Tool for a hand press: it comes down on a standing eyelet and rolls the end of its barrel outward over a washer.

- Eyelet: bore 4 mm, barrel 4.5 mm across and 4 mm long, standing on its flange in the lower die.
- Lower die: 9 mm across, with a 4 mm hole through its centre, in line within 0.1 mm.
- Ram: M6 socket, threaded 11 mm deep, in a 12.17 mm nose. The nose starts 37.5 mm above the lower die's face and can travel 36 mm at most.
- At least 25 mm must stay clear above the eyelet with the press open.
- Peak load 8 kN.
- Users change it by hand tool.
- 2,000 a year.

Rolling thousands of eyelets wears the tool, so it is O1 tool steel, turned, then hardened to 58 HRC at the working end only; the threaded stud stays tough.

A 3.8 mm pilot, 3 mm long with a tapered lead, enters the eyelet's 4 mm bore and centres it. At its root the pilot runs without a step into a groove of 1 mm radius, 0.8 mm deep. The barrel's end follows that curve outward. A step there would catch it.

The head is 2.5 mm thick, so the dies close after 35 mm, before the ram runs out of travel. Pilot included, 32 mm stays open, or over 25 mm above the eyelet. The head is 12 mm across, with two flats for a 10 mm spanner. The M6 stud is 9.5 mm long, with a relief so that the head seats squarely.

CAD program (CadQuery, mm):

```python
"""Upper die."""

from math import sqrt
import cadquery as cq

STUD_M = 6
STUD_RELIEF_D = 4.6
STUD_RELIEF_L = 2
STUD_CHAMFER = 0.7
EYELET_BORE = 4
UPPER_D, UPPER_L = 12, 2.5
UPPER_STUD_L, FLATS = 9.5, 10
SPIKE_D, SPIKE_L, SPIKE_LEAD, ROLL_R, ROLL_DEPTH = EYELET_BORE - 0.2, 3, 0.8, 1, 0.8  # the upper die's pilot and rolling groove
BREAK = 0.5  # chamfer on turned edges


def make_stud(length):
    """An M6 stud on z = 0, with its relief and chamfer."""
    r, neck = STUD_M / 2, STUD_RELIEF_D / 2
    return (
        cq.Workplane("XZ")
        .polyline([(0, 0), (neck, 0), (neck, STUD_RELIEF_L), (r, STUD_RELIEF_L), (r, length - STUD_CHAMFER), (r - STUD_CHAMFER, length), (0, length)])
        .close()
        .revolve(360, (0, 0, 0), (0, 1, 0))
    )


# the pilot runs without a step into the groove that rolls the barrel
r, lip = SPIKE_D / 2, sqrt(ROLL_DEPTH * (2 * ROLL_R - ROLL_DEPTH))
die = (
    cq.Workplane("XZ")
    .moveTo(0, -SPIKE_L)
    .lineTo(r - SPIKE_LEAD, -SPIKE_L)
    .lineTo(r, SPIKE_LEAD - SPIKE_L)
    .lineTo(r, ROLL_DEPTH - ROLL_R)
    .threePointArc((r + ROLL_R, ROLL_DEPTH), (r + ROLL_R + lip, 0))
    .lineTo(UPPER_D / 2 - BREAK, 0)
    .lineTo(UPPER_D / 2, BREAK)
    .lineTo(UPPER_D / 2, UPPER_L)
    .lineTo(0, UPPER_L)
    .close()
    .revolve(360, (0, 0, 0), (0, 1, 0))
)

flats = (
    cq.Workplane("XY")
    .pushPoints([(0, side * (FLATS + UPPER_D) / 2) for side in (-1, 1)])
    .rect(UPPER_D, UPPER_D)
    .extrude(UPPER_L)
)

result = die.cut(flats).union(make_stud(UPPER_STUD_L).translate((0, 0, UPPER_L)))
```
